- Climbs a fixed rack and so lifts the carriage, arm and load of a palletizer.
- Rack: module 3, 20°, straight teeth, 29 mm wide. Its pitch line runs 33 mm from the shaft's axis.
- Axial datum, the shaft's shoulder: the rack lies 16.5 to 45.5 mm beyond it.
- Gearbox shaft: 32 mm, ending 44 mm beyond the shoulder; 10 mm key; M10 thread in the end.
- The pinion passes through an 84 mm hole in the carriage.
- Tooth force: 4.1 kN continuous, 10 kN peak. Weight keeps the teeth on one flank.
- Up to 231 rpm, two shifts, oiled by a felt wheel; cardboard dust.
- Yearly need: 60.

With the pitch line 33 mm from the axis, the pitch circle is 66 mm: 22 teeth of module 3. Over the tips it measures 72 mm and passes the 84 mm hole with 6 mm all round.

The face is 32 mm wide and covers 28.5 mm of the rack. At 4.1 kN the tooth root sees 4,100 / (28.5 × 3 × 0.33) = 145 MPa, and about 350 MPa at the peak. Plain mild steel would yield there, so the pinion is 42CrMo4, hobbed and induction hardened, which also helps against wear in the dust.

Weight holds one flank in contact, so play costs no accuracy. The teeth are thinned by 0.2 mm.

A 50 mm hub brings the length to 45 mm. That is 1 mm longer than the shaft, so an end washer clamps the pinion to the shoulder. The bore is ground to 32 mm, with a 10 mm broached keyway and a 1 mm lead-in to slide it on.

CAD program (CadQuery, mm):

```python
"""Lift pinion. z = 0 is its toothed end, away from the gearbox; the end at z = 45 bears on the shaft's shoulder."""

import math
import cadquery as cq

LEAD_IN = 1
LIFT_PINION = (3, 22, 0.2, 32, 45, 50, 32, 10)
KEYWAY_DEPTH = 3.3  # DIN 6885


def gear_outline(module, teeth, thinner, tip, root):
    """Involute teeth of 20 degrees between two radii, the first tooth on +X."""
    pitch, pressure = module * teeth / 2, math.radians(20)
    base = pitch * math.cos(pressure)
    involute = lambda a: math.tan(a) - a
    half = lambda r: (math.pi * module / 2 - thinner) / (2 * pitch) + involute(pressure) - involute(math.acos(min(base / r, 1)))
    low = max(base, root + module / 2)
    radii = [low, (2 * low + tip) / 3, tip]
    foot = [(r, half(low) + wider * module / r) for r, wider in ((root, 0.37), (root + 0.13 * module, 0.16), (low, 0))]  # the fillet that the hob leaves
    flank = [(r, half(r)) for r in radii]
    at = lambda r, a: (r * math.cos(a), r * math.sin(a))
    step = 2 * math.pi / teeth
    outline = cq.Workplane("XY").moveTo(*at(root, -foot[0][1]))
    for i in range(teeth):
        middle = i * step
        rising = [[at(r, middle - a) for r, a in curve] for curve in (foot, flank)]
        falling = [[at(r, middle + a) for r, a in curve] for curve in (foot, flank)]
        outline = (
            outline.threePointArc(*rising[0][1:])
            .threePointArc(*rising[1][1:])
            .lineTo(*falling[1][2])
            .threePointArc(falling[1][1], falling[1][0])
            .threePointArc(falling[0][1], falling[0][0])
            .threePointArc(at(root, middle + step / 2), at(root, middle + step - foot[0][1]))
        )
    return outline.close()


def pinion_outline(module, teeth, backlash):
    pitch = module * teeth / 2
    return gear_outline(module, teeth, backlash, pitch + module, pitch - 1.25 * module)


module, teeth, backlash, face, length, hub, bore, key = LIFT_PINION

keyway = cq.Workplane("XY").box(bore / 2 + KEYWAY_DEPTH, key, length, centered=(False, True, False))

result = (
    pinion_outline(module, teeth, backlash)
    .extrude(face)
    .union(cq.Workplane("XY").circle(hub / 2).extrude(length))
    .faces(">Z")
    .workplane()
    .hole(bore)
    .faces(">Z")
    .edges(cq.selectors.RadiusNthSelector(0))
    .chamfer(LEAD_IN)  # lead-in for the shaft
    .cut(keyway)
)
```
